One part is to clamp a motor's front bearing and give the shaft seal something to run on. The datum is the front face of the bearing's inner ring, which is 40.3 mm across at its shoulder. The shaft carries an M30 x 1.5 thread from 3 to 13 mm ahead of it. A coupling seats at 13 mm, so nothing may pass that plane. The seal, made for a 50 mm shaft, sits in a 62 mm bore and its lip touches at 7.5 mm. It is already in place when the part is screwed in, and no sleeve fits between them. Speed reaches 3,500 rpm, with dust and water outside. A spanner has to grip from the front. The need is 1,500 a year.

At 3,500 rpm the lip slides at π x 0.05 x 58.3 = 9.2 m/s, so the track must be hard and smooth. 42CrMo4 can be hardened there and ground. Thread, track and clamping face are turned in one chucking, which keeps the face square to the thread and the track true.

The nut is 13 mm long and uses all the room. A nose 40 mm across and 1 mm high presses on the inner ring alone. Ahead of it a cone widens from 46.4 to 50 mm over 4 mm, about 24 degrees. It spreads the lip as the nut is screwed in, since no sleeve can protect it.

The lip then runs 2.5 mm ahead of the cone. Four spanner notches, 7 mm wide and 2.7 mm deep, are cut only 3 mm into the front face, so they end another 2.5 mm ahead of the lip and leave the track whole.

Nothing in the nut's shape keeps it from working loose, and its thread would lead water past the seal. It is therefore screwed on with thread lock all round the thread, which holds the nut and closes that way. Both threads are cleaned of oil first, so that it bonds.

The model, in FreeCAD:

```python
"""Shaft nut."""

import FreeCAD as App
import Part
from FreeCAD import Vector

SHOULDER_AT = 0  # where the coupling seats; the bearing's station counts from there too, but the nut's own z starts at its nose
EDGE = 0.5  # chamfer on machined edges
FRONT_BEARING_AT = -13  # its front face
NUT_D = 50
NUT_THREAD = 30  # screwed on with thread lock all round, which also keeps water out
NUT_NOSE_D = 40
NUT_LEAD_D, NUT_LEAD_L = 46.4, 4  # DIN 3760 lead-in for the lip of the shaft seal
NOTCHES, NOTCH_W, NOTCH_DEPTH = 4, 7, 2.7
NOTCH_L = 3  # ends ahead of the seal's edge
NOTCH_R = 1.1  # the cutter's round corners


def section(corners):
    """Half the section of a round piece, from corners (radius, z)."""
    points = [Vector(r, 0, z) for r, z in corners]
    return Part.Face(Part.makePolygon(points + points[:1]))


NUT_L = SHOULDER_AT - FRONT_BEARING_AT
NUT_OUTSIDE = [(NUT_D / 2 - 0.3, NUT_L), (NUT_D / 2, NUT_L - 0.3), (NUT_D / 2, 1 + NUT_LEAD_L), (NUT_LEAD_D / 2, 1), (NUT_NOSE_D / 2, 1), (NUT_NOSE_D / 2, 0)]

nut = section([(NUT_THREAD / 2, NUT_L), *NUT_OUTSIDE, (NUT_THREAD / 2 + EDGE, 0), (NUT_THREAD / 2, EDGE)]).revolve(Vector(0, 0, 0), Vector(0, 0, 1), 360)

notch = Part.makeBox(2 * NOTCH_DEPTH, NOTCH_W, NOTCH_L, Vector(NUT_D / 2 - NOTCH_DEPTH, -NOTCH_W / 2, NUT_L - NOTCH_L))
upright = [e for e in notch.Edges if abs(e.CenterOfMass.z - (NUT_L - NOTCH_L / 2)) < 0.01]
notch = notch.makeFillet(NOTCH_R, upright)
for i in range(NOTCHES):
    nut = nut.cut(notch.rotated(Vector(0, 0, 0), Vector(0, 0, 1), i * 360 / NOTCHES))

result = nut
Part.show(result)
```
